This is the body of a 2 kW servo motor: it holds the stator, takes its heat away and joins the two ends. Measure z backward from the front joint.

- Front flange: 130 mm square, with a 99.88 spigot 4 long and four M6 screws at (±56, ±26).
- Stator: 100 mm across, from z = 25 to 98; its windings reach 16 further each way. Peak torque 30 N m.
- Rear bearing shield: 104.12 across, front face at z = 150; it must be held tight.
- Brake and sensor follow, up to 76 across, ending at z = 218. The rear lid has four M5 screws at (±56, ±26).
- Two sockets on one side at z = 134, 17 either side of the middle, each needing a 20 mm hole and four M3 threads 24 apart.

Four M8 mounting screws with 16 mm washers, on a 145 circle at 45°, are reached from behind. Room: 138 square. 900 a year.

The outline can stay the same from end to end, so an extrusion gives the form: 130 mm square, with a 28 mm radius hollow at each corner. The hollows let screws and tools reach the mounting flange, and the M8 washers clear them by 0.6 mm. Aluminium 6063-T6 extrudes well and leads heat from the stator.

A 237 mm length closes over the sensor with 19 mm to spare. It is bored from both ends. The front bore is 100 mm for the stator, which is bonded in. Then comes 95 mm, which leaves a step behind the stator, and from z = 150 the bore is 104 mm, so the shield presses in 0.12 tight against a second step.

At the hollows the thinnest wall is 91.9 − 28 − 52 = 11.9 mm. The end threads lie in the thicker flanks beside them.

The model, in build123d:

```python
"""Small motor housing. Here z = 0 is the motor's mounting face; the front joint, from which the brief measures, is at z = 18."""

from collections import namedtuple
from dataclasses import dataclass, replace
from functools import cache
from math import asin, cos, degrees, radians, sin
from build123d import *

LEAD_IN = 0.6
DRILL_POINT = 0.3
PITCH = {3: 0.5, 4: 0.7, 5: 0.8, 6: 1, 8: 1.25, 10: 1.5, 12: 1.75, 16: 2, 20: 2.5, 24: 3}
CLEARANCE = {3: 3.4, 4: 4.5, 5: 5.5, 6: 6.6, 8: 9, 10: 11, 12: 13.5, 16: 17.5, 20: 22, 24: 26}
SUNK_HEAD = 2.24
WAYS = {"+x": Vector(1, 0, 0), "-x": Vector(-1, 0, 0), "+y": Vector(0, 1, 0), "-y": Vector(0, -1, 0), "+z": Vector(0, 0, 1), "-z": Vector(0, 0, -1)}
PLANES = {"x": Plane.YZ, "y": Plane.XZ, "z": Plane.XY}
CUT = Mode.SUBTRACT


def on(way, x=0, y=0, z=0):
    """A place whose z axis points that way."""
    return Plane((x, y, z), x_dir=(0, 1, 0) if way[1] == "x" else (1, 0, 0), z_dir=WAYS[way]).location


def polar(r, angle, u=0, v=0):
    return u + r * cos(radians(angle)), v + r * sin(radians(angle))


def circle_of(count, d, first=0):
    return [polar(d / 2, first + 360 * k / count) for k in range(count)]


def mirrored(half):
    """The corners of one side, and those of the other side in return."""
    return [*half, *[(u, -v, *r) for u, v, *r in reversed(half) if v]]


def stepped(*steps):
    """Profile corners from steps of (diameter, from, to)."""
    return [(d / 2, z) for d, *ends in steps for z in ends]


@dataclass(frozen=True)
class Drilled:
    """A drilled hole; it may be reamed to d, tapped or countersunk."""
    at: Location  # its mouth; the hole goes toward -z
    d: float
    depth: float
    tap: float = 0
    tap_depth: float = 0
    pitch: float = 0
    reamed: bool = False
    sink: float = 0


def tapped(at, d, depth, pitch=0):
    pitch = pitch or PITCH[d]
    return Drilled(at, round(d - pitch + 0.01, 1), depth + 2.5 * pitch, d, depth, pitch)


def seen_from(place, holes):
    """The holes in the coordinates of a piece that stands at that place."""
    return [replace(h, at=place.inverse() * h.at) for h in holes]


@dataclass(frozen=True)
class Screws:
    """A pattern of screws. at: the joint face, z toward the heads; grip: what lies under the heads."""
    at: Location
    points: list
    d: int
    grip: float
    length: int
    kind: str = "Screw"

    @property
    def places(self):
        return [self.at * Pos(u, v, self.grip) for u, v in self.points]

    @property
    def clear(self):
        return [Drilled(at, CLEARANCE[self.d], self.grip + 0.5, sink=round(SUNK_HEAD * self.d, 2) * (self.kind == "Sunk screw")) for at in self.places]

    @property
    def tapped(self):
        return [tapped(self.at * Pos(u, v), self.d, self.length - self.grip + 2 * PITCH[self.d]) for u, v in self.points]


@dataclass(frozen=True)
class Motor:
    """A servo motor; z = 0 is its mounting face and the body lies toward +z."""
    size: str
    width: int
    notch: int
    flange: int
    housing: int
    lid: int
    spigot: int
    spigot_length: int
    circle: int
    screw: int
    tie: int
    tie_at: tuple
    stator: int
    rotor: int
    stack_length: int
    rotor_seat: int
    stub: int
    stub_length: int
    shank: int
    pin: int
    seal: tuple
    front_bearing: str
    rear_bearing: str
    wave_washer: tuple
    shield_z: int
    brake: int
    brake_length: int
    brake_seat: int

    @property
    def rear(self):
        return self.flange + self.housing

    @property
    def stack(self):
        start = self.flange + 25
        return start, start + self.stack_length

    @property
    def brake_z(self):
        return self.shield_z + BEARINGS[self.rear_bearing].width + 4

    @property
    def resolver_z(self):
        return self.brake_z + self.brake_length

    @property
    def wire_way(self):
        return self.stator / 2 - 6

    @property
    def sockets(self):
        return {use: on("+x", self.width / 2, y, self.shield_z - 16) for use, y in SOCKETS_Y.items()}

    @property
    def lead_holes(self):
        return {use: polar(self.wire_way, degrees(asin(y / self.wire_way))) for use, y in SOCKETS_Y.items()}

    @property
    def shield_bore(self):
        return BEARINGS[self.rear_bearing].outside - 6

    @property
    def shield_floor(self):
        return self.shield_z + BEARINGS[self.rear_bearing].width + WAVE_ROOM

    @property
    def cross_pin(self):
        return on("+y", 0, self.stub / 2, 10 - self.stub_length)

    @property
    def ties(self):
        u, v = self.tie_at
        return [(u, v), (u, -v), (-u, -v), (-u, v)]

    @property
    def flange_screws(self):
        return Screws(on("-z", z=self.flange), self.ties, self.tie, self.flange, self.flange + 2 * self.tie, "Sunk screw")

    @property
    def lid_screws(self):
        return Screws(on("+z", z=self.rear), self.ties, 5, self.lid, 16, "Sunk screw")

    @property
    def brake_screws(self):
        return Screws(on("+z", z=self.brake_z), circle_of(3, self.brake - 12, 60), 5, self.brake_length, self.brake_length + 8)

    @property
    def resolver_screws(self):
        return Screws(on("+z", z=self.resolver_z), circle_of(2, 46, 90), 3, 3, 8)

    @property
    def earth_screw(self):
        return Screws(on("+z", 0, self.wire_way, self.brake_z), [(0, 0)], 4, 0, 8)

    def mounting(self, at):
        return Screws(at, circle_of(4, self.circle, 45), self.screw, self.flange, 5 * round((self.flange + 1.5 * self.screw) / 5))


Bearing = namedtuple("Bearing", "bore outside width kind grams set_back", defaults=[0])  # set_back: of each face of a narrower outer ring
BEARINGS = {
    "6203": Bearing(17, 40, 12, "sealed ball", 65), "6205": Bearing(25, 52, 15, "sealed ball", 130), "6206": Bearing(30, 62, 16, "sealed ball", 200),
    "6208": Bearing(40, 80, 18, "sealed ball", 370), "6012": Bearing(60, 95, 18, "sealed ball", 420), "3204": Bearing(20, 47, 20.6, "double-row ball", 160),
    "NJ204": Bearing(20, 47, 14, "cylindrical roller", 110), "NJ1020": Bearing(100, 150, 24, "cylindrical roller", 1450),
    "32922": Bearing(110, 150, 25, "taper roller", 1250), "32928": Bearing(140, 190, 32, "taper roller", 2550), "22210": Bearing(50, 90, 28, "sealed spherical roller", 700),
    "GE50": Bearing(50, 75, 35, "sealed, PTFE-lined spherical plain", 550, 3.5)}  # ISO 12240-1
WaveWasher = namedtuple("WaveWasher", "outside bore t waves newtons")
WAVE_ROOM = 1.4
SMALL = Motor("Small", width=130, notch=28, flange=18, housing=237, lid=5, spigot=80, spigot_length=9, circle=145, screw=8, tie=6, tie_at=(56, 26),
              stator=100, rotor=58, stack_length=73, rotor_seat=32, stub=24, stub_length=28, shank=14, pin=5, seal=(24, 40, 7), front_bearing="6205", rear_bearing="6203",
              wave_washer=WaveWasher(39, 33, 0.5, 3, 100), shield_z=168, brake=76, brake_length=32, brake_seat=16)
SOCKETS_Y = {"power": 17, "signal": -17}
SOCKET_HOLE = 20
SOCKET_FLANGE_SCREWS = Screws(on("+z"), mirrored([(-12, 12), (12, 12)]), 3, 3, 8)


def outline(corners):
    """A polygon; a corner's third number rounds it."""
    area = sum(a[0] * b[1] - b[0] * a[1] for a, b in zip(corners, [*corners[1:], corners[0]]))
    with BuildSketch() as sketch:
        Polygon(*[c[:2] for c in (corners if area > 0 else corners[::-1])], align=None)
        for u, v, *radius in corners:
            if radius:
                fillet(sketch.vertices().sort_by_distance((u, v, 0))[0], radius[0])
    return sketch.sketch


def laid(sketch, axis, level):
    """The sketch on the plane across that axis: it reads (y, z) across x, (x, z) across y and (x, y) across z."""
    return Pos(WAYS["+" + axis] * level) * (PLANES[axis] * sketch)


def pad(sketch, axis, start, end, mode=Mode.ADD, edge=0):
    """Extrudes the sketch from start to end; edge rounds the rim at the end."""
    way = WAYS["+" + axis] * (1 if end > start else -1)
    solid = extrude(laid(sketch, axis, start), abs(end - start), dir=way, mode=Mode.PRIVATE if edge else mode)
    if edge:
        solid = Part([s.fillet(edge, s.faces().sort_by(Axis((0, 0, 0), way))[-1].edges()) for s in solid.solids()])
        if mode != Mode.PRIVATE:
            add(solid, mode=mode)
    return solid


def spun(profile, axis="z", at=(0, 0), mode=Mode.ADD):
    """Revolves a profile of (radius, place along the axis) about the axis through at."""
    plane, way = PLANES[axis], WAYS["+" + axis]
    origin = plane.from_local_coords(at)
    return revolve(Plane(origin, x_dir=plane.x_dir, z_dir=plane.x_dir.cross(way)) * outline(profile), Axis(origin, way), mode=mode)


def eased(profile):
    """The profile with a lead-in chamfer on each square outside corner. It runs up its outside and down its inside."""
    profile = [p for p, q in zip(profile, [*profile[1:], profile[0]]) if p != q]
    corners = []
    for before, corner, after in zip([profile[-1], *profile], profile, [*profile[1:], profile[0]]):
        a, b = Vector(*corner) - Vector(*before), Vector(*after) - Vector(*corner)
        if corner[0] and abs(a.dot(b)) < 1e-6 and a.cross(b).Z > 0 and min(a.length, b.length) > 2.4 * LEAD_IN:
            corners += [tuple(Vector(*corner) + way.normalized() * LEAD_IN)[:2] for way in (-a, b)]
        else:
            corners.append(corner)
    return corners


def turned(profile):
    return spun(eased(profile))


@cache
def hole_shape(d, depth, tap, tap_depth, sink):
    mouth = max(d, tap) / 2
    wall = [(sink / 2, 0), (mouth, mouth - sink / 2)] if sink else [(mouth, 0)]
    thread = [(mouth, -tap_depth), (d / 2, -tap_depth)] if tap else []
    corners = [(0, 0), *wall, *thread, (d / 2, -depth), (0, -depth - DRILL_POINT * d)]
    return Solid.revolve(Face(Wire.make_polygon([(r, 0, z) for r, z in corners])), 360, Axis.Z)


def drill(holes):
    add([h.at * hole_shape(h.d, h.depth, h.tap, h.tap_depth, h.sink) for h in holes], mode=CUT)


def socket_holes(at, wall):
    return [Drilled(at, SOCKET_HOLE, wall), *seen_from(at.inverse(), SOCKET_FLANGE_SCREWS.tapped)]


def motor_section(m):
    with BuildSketch() as sketch:
        Rectangle(m.width, m.width)
        with GridLocations(m.width, m.width, 2, 2):
            Circle(m.notch, mode=CUT)
        fillet(sketch.vertices(), 2)
    return sketch.sketch


def motor_housing_profile(m):
    return stepped((m.width * 1.42, m.flange, m.rear), (m.stator + 4, m.rear, m.shield_z), (m.stator - 5, m.shield_z, m.stack[1]), (m.stator, m.stack[1], m.flange))


def motor_housing_holes(m):
    return [*m.flange_screws.tapped, *m.lid_screws.tapped, *[h for at in m.sockets.values() for h in socket_holes(at, (m.width - m.stator) / 2 + 13)]]


m = SMALL

with BuildPart() as p:
    turned(motor_housing_profile(m))
    pad(motor_section(m), "z", 0, m.rear + 1, Mode.INTERSECT)
    drill(motor_housing_holes(m))

result = p.part
```
